In an electric prosthetic hand (600 a year) a roller lock holds the grip, and this part frees it and then turns its cam, either way, with up to 0.82 N m. Heights are from the face toward the planetary gear: on that face stand three 2 mm planet pins at 4.59 mm radius, with 2 mm of their length held; a hardened ring, 12.975 to 13.00 mm in bore and slightly out of round, begins 1.75 mm up, and a fixed lip, 13.5 mm in bore, ends 0.75 mm up, so that end float must be taken between them, within 15.4 mm diameter. Inside the ring, from 3.05 mm up, lie a cam 6.5 x 5.8 mm and 4.1 mm long and four 3 mm rollers at 5 mm radius, 33 degrees either side of the cam's long axis; the cam's 2.97 mm journal, 2.8 mm long, needs a bearing here. All runs in grease.

The order of contact shapes this piece: rollers first, cam second. Two prongs, 3.8 mm long, reach into the ring. The slots beside them are 3.7 mm wide, so a prong meets a roller after 0.35 mm, or 4 degrees. The prongs clear the cam's flats by 0.4 mm and touch them after 11.5 degrees. There each presses at 2.3 mm from the axis: 0.82 N m / (2 x 2.3 mm) = 178 N.

The body is a disc 3 mm thick with a 12.93 mm journal, which keeps at least 0.045 mm of play in the ring. A flange 15 mm across and 0.8 mm thick runs between ring and lip with 0.1 mm on each side. The centre is bored 3 mm for the cam's journal. The pin holes are blind, 2.1 mm deep.

It is turned from 16MnCr5 and the prongs are milled. The lock's side is case-hardened, and journal and bore are ground.

The part in build123d (millimetres):

```python
"""Lock driver."""

from math import cos, radians, sin
from build123d import *

def polar(r, angle, about=(0, 0)):
    return (about[0] + r * cos(radians(angle)), about[1] + r * sin(radians(angle)))


LEAD_IN = 0.3
PIN_PRESS = 0.02
PLANET_MODULE, SUN_TEETH, PLANET_TEETH, SUN_SHIFT, STAGES, PLANETS = 0.3, 12, 18, 0.3, 3, 3
HUB = (0, 0)
END_PLAY = 0.1
RING_D = 17
ROLLER_D = 3
ROLLER_ANGLE = 33
CAM_SIZE = (6.5, 5.8)
CAM_JOURNAL = 3
DRIVER_T, DRIVER_Y, DRIVER_FLANGE, PRONG_D, PRONG_L, PRONG_GAP, RELEASE_GAP = 3, 12.35, (15, 0.8), 12.7, 3.8, 0.4, 0.35
DRIVER_JOURNAL = 12.93  # it runs in the ring's rear end, which the presses close most, and out of round
LOCK_END_Y = 13.6
LIP_Y = LOCK_END_Y + DRIVER_FLANGE[1] + 2 * END_PLAY
PLANET_T = 3
PLANET_GAP = 0.05
PLANET_PIN = (2, 4.8)
PIN_HOLE_DEEP = 2.1
PLANET_CARRIER_T = 2
PLANET_PATH = PLANET_MODULE * ((SUN_TEETH + PLANET_TEETH) / 2 + SUN_SHIFT)
PLANET_AT = [polar(PLANET_PATH, k * 360 / PLANETS) for k in range(PLANETS)]
STAGE_Y = [DRIVER_Y + DRIVER_T + k * (PLANET_T + 2 * PLANET_GAP + PLANET_CARRIER_T) for k in range(STAGES)]  # the carriers' rear faces


def half_section(*corners):
    """A turned piece's half section in the XZ plane, from corners (diameter, z) or (diameter, z, chamfer)."""
    points = []
    for before, here, after in zip(corners[-1:] + corners[:-1], corners, corners[1:] + corners[:1]):
        at = Vector(here[0] / 2, here[1])
        points += [at + (Vector(c[0] / 2, c[1]) - at).normalized() * here[2] for c in (before, after)] if len(here) > 2 else [at]
    with BuildSketch(Plane.XZ, mode=Mode.PRIVATE) as section:
        with BuildLine():
            Polyline(*points, close=True)
        make_face()
    return section.sketch


def on_top(z, *places):
    return [Pos(x, y, z) for x, y in places]


def on_back(z, *places):
    return [Pos(x, y, z) * Rot(180, 0, 0) for x, y in places]


def seat(d, deep=None):
    """A bore with its lead-in, at the current locations."""
    CounterSinkHole(d / 2, d / 2 + LEAD_IN, deep, 90)


def prong_outline():
    """The prongs meet the rollers after 4 degrees, and the cam after 11.5, when the rollers lie free at the wedge's widest place."""
    with BuildSketch(mode=Mode.PRIVATE) as prongs:
        Circle(PRONG_D / 2)
        Rectangle(RING_D, CAM_SIZE[1] + 2 * PRONG_GAP, mode=Mode.SUBTRACT)
        for way in (1, -1):
            Rectangle(RING_D, ROLLER_D + 2 * RELEASE_GAP, rotation=way * ROLLER_ANGLE, mode=Mode.SUBTRACT)
    return prongs.sketch


DRIVER_FLANGE_Z = STAGE_Y[0] - LIP_Y + END_PLAY


def driver_section():
    """z = 0 is the face that carries the planets."""
    journal, (d, thick), top = DRIVER_JOURNAL, DRIVER_FLANGE, DRIVER_T + PRONG_L
    return half_section((CAM_JOURNAL, 0), (journal, 0), (journal, DRIVER_FLANGE_Z), (d, DRIVER_FLANGE_Z), (d, DRIVER_FLANGE_Z + thick), (journal, DRIVER_FLANGE_Z + thick),
                        (journal, DRIVER_T), (PRONG_D, DRIVER_T), (PRONG_D, top), (CAM_JOURNAL, top))


with BuildPart() as driver:
    revolve(driver_section(), Axis.Z)
    with BuildSketch(Plane.XY.offset(DRIVER_T)):
        Circle(RING_D / 2)
        add(prong_outline(), mode=Mode.SUBTRACT)
    extrude(amount=PRONG_L, mode=Mode.SUBTRACT)
    with Locations(on_top(DRIVER_T, HUB)):
        CounterSinkHole(CAM_JOURNAL / 2, CAM_JOURNAL / 2 + LEAD_IN, DRIVER_T, 90)
    with Locations(on_back(0, *PLANET_AT)):
        seat(PLANET_PIN[0] - PIN_PRESS, PIN_HOLE_DEEP)

result = driver.part
```
